Inside a hollow rod of 25 mm bore, a screw's tip carries a small end stop made of loose rings on a 10 mm sleeve. One ring is urethane, 21 mm outside, 14 inside and 6 thick. It should give 1.5 mm and no more, after which metal must carry up to 13.5 kN. This piece holds the urethane and sets that limit. It lies between a bronze disc and a steel washer, both 24 mm across and 8.5 mm apart when unloaded, and must be free to turn on the sleeve. Grease is present. One goes into each actuator, 300 a year.

Urethane pressed flat needs somewhere to bulge and a hard limit to its squeeze. A cup gives both. Its floor is 2.5 mm thick, which with the 6 mm ring fills the 8.5 mm space. The rim rises 4.5 mm above the floor, so the ring stands 1.5 mm proud, and once it has given that much the washer lands on steel.

The rim runs from 21.5 to 24 mm, or 89 mm². At 13.5 kN it sees 151 MPa, which free-cutting steel carries without hardening. The room inside holds about 1,280 mm³ round the sleeve, against 1,155 of urethane, so the ring never fills it and goes solid.

The outside clears the rod by 0.5 mm all round, and the 10.1 mm bore turns on the sleeve. It is a plain turned piece, tumbled to take off the burrs.

The model, in build123d:

```python
"""Bumper cup."""

from build123d import *

STOP_D = 24
STOP_T = 2.5
BUMPER_T = 6
CUP_BORE, CUP_ROOM_D, BUMPER_GIVE = 10.1, 21.5, 1.5  # at a quarter's squeeze, about 1 kN, the cup's rim takes the load off the bumper
CUP_L = STOP_T + BUMPER_T - BUMPER_GIVE
CUP_OUTSIDE = [(STOP_D, 0), (STOP_D, CUP_L)]
CUP_INSIDE = [(CUP_BORE, 0), (CUP_BORE, STOP_T), (CUP_ROOM_D, STOP_T), (CUP_ROOM_D, CUP_L)]


def chamfered(steps, faces=-1):
    """The corners of an outline, each broken by its further numbers. End faces run inward (-1) from an outside, outward (1) from a bore."""
    run = [(steps[0][0] + faces, steps[0][1]), *steps, (steps[-1][0] + faces, steps[-1][1])]
    way = lambda a, b: (b > a) - (b < a)
    corners = []
    for before, (d, z, *size), after in zip(run, run[1:], run[2:]):
        corners += [(d + 2 * size[0] * way(d, p[0]), z + size[-1] * way(z, p[1])) for p in (before, after)] if size else [(d, z)]
    return corners


def half_section(outside, inside=None, faces=-1):
    """The sketch that revolves about Z into a turned piece."""
    bore = chamfered(inside, 1) if inside else [(0, outside[0][1]), (0, outside[-1][1])]
    with BuildSketch(Plane.XZ) as section:
        Polygon(*[(d / 2, z) for d, z in chamfered(outside, faces) + bore[::-1]], align=None)
    return section.sketch


with BuildPart() as cup:
    revolve(half_section(CUP_OUTSIDE, CUP_INSIDE), Axis.Z)

result = cup.part
```
